- Guides the sliding stem of a capping head, holds its three lock pins and clamps the head's body to the drive quill.
- Datum: the clamped floor of the body, depths measured downward.
- Quill: comes through a 14 mm hole in that floor, with an 11 mm pilot 3 mm long ending at 2.5 mm, then an M10 × 1 stud ending at 11.5 mm.
- Hardened stem with a 14 mm bore slides on the outside. Its end must be stopped at depth 3, inside a 20 mm hole.
- Feeler: 6 mm rod on the axis with a head 8 mm across and 2 mm high. The head rests at depth 18 and rises 3.2 mm.
- Three level pins, 4.46 mm across and 5.1 mm long with a 1.2 mm cone at each end, 120° apart at depth 22.5. They slide radially and carry 1,500 N upward between them.
- A spring 8.5 mm across pushes up at depth 27.5.
- Nothing may reach below depth 34.5.
- Wet surroundings, greased; 300 a year.

Stem, pins and feeler are all hard steel and all slide on this piece, so it is phosphor bronze, turned from bar.

The outside is 13.96 mm, which gives 0.04 mm in the stem. At the top a 19 mm flange, 3 mm thick, bears on the body and is also the stem's stop. Inside, from the top, come the pilot bore, the M10 × 1 thread, a 9 mm room for the feeler's head and a 6 mm bore that guides the feeler. The step between the last two carries the head at depth 18.

The pin holes are reamed to 4.5 mm. Each pin brings 500 N onto about 2.7 mm of its full diameter, or 42 MPa. Across the holes some 68 mm² of section remains, at 22 MPa.

A 9 mm pocket in the lower end seats the spring. A 3 mm cross hole near that end takes a hook spanner, since the flange is hidden once fitted. The post ends at depth 34.

The model, in CadQuery:

```python
"""Lock post. Screws onto the quill and clamps the body; stem, lock pins and feeler slide on its bronze.

The origin is on the axis at the lower end, depth 34, with z upward. The _Z constants are heights in the whole head, where the clamped floor is at 76.
"""

import cadquery as cq

FINE_EDGE = 0.3
RUNNING = 0.04
HUB_FLOOR_Z = 76
PILOT_D = 11
PILOT_L = 3
STUD_D = 10
STUD_PITCH = 1
STEM_D = 19
RETRACT = 13
STEM_Z = 21
STEM_L = 39
POST_Z, POST_D, POST_TAPPED, POST_POCKET_D, POST_POCKET_L, SPANNER_HOLE, SPANNER_Z = 42, 14, 13, 9, 6.5, 3, 45.5
LOCK_PIN_Z = 53.5
LOCK_PIN_D = 4.5
FEELER_D = 6
FEELER_HEAD_Z = 58
POST_FLANGE_Z = STEM_Z + STEM_L + RETRACT


def half_section(*corners, base=0):
    """The sketch of a turned piece, from corners given as (diameter, z); base is the z of the piece's origin."""
    return cq.Workplane("XZ").polyline([(d / 2, z - base) for d, z in corners]).close()


d, core, top = POST_D - RUNNING, STUD_D - STUD_PITCH, HUB_FLOOR_Z
pilot, tapped, pocket = top - PILOT_L, top - POST_TAPPED, POST_Z + POST_POCKET_L
post = (
    half_section((POST_POCKET_D, POST_Z), (d, POST_Z), (d, POST_FLANGE_Z), (STEM_D, POST_FLANGE_Z), (STEM_D, top), (PILOT_D, top), (PILOT_D, pilot),
                 (STUD_D, pilot), (STUD_D, tapped), (core, tapped), (core, FEELER_HEAD_Z), (FEELER_D, FEELER_HEAD_Z), (FEELER_D, pocket),
                 (POST_POCKET_D, pocket), base=POST_Z)
    .revolve(360, (0, 0, 0), (0, 1, 0))
    .faces("<Z or >Z").edges().chamfer(FINE_EDGE)
)

lock_pin = cq.Workplane("YZ", origin=(0, 0, LOCK_PIN_Z - POST_Z)).circle(LOCK_PIN_D / 2).extrude(POST_D)
for angle in (0, 120, 240):
    post = post.cut(lock_pin.rotate((0, 0, 0), (0, 0, 1), angle))

spanner = cq.Workplane("YZ", origin=(0, 0, SPANNER_Z - POST_Z)).circle(SPANNER_HOLE / 2).extrude(POST_D, both=True)
post = post.cut(spanner)

result = post
```
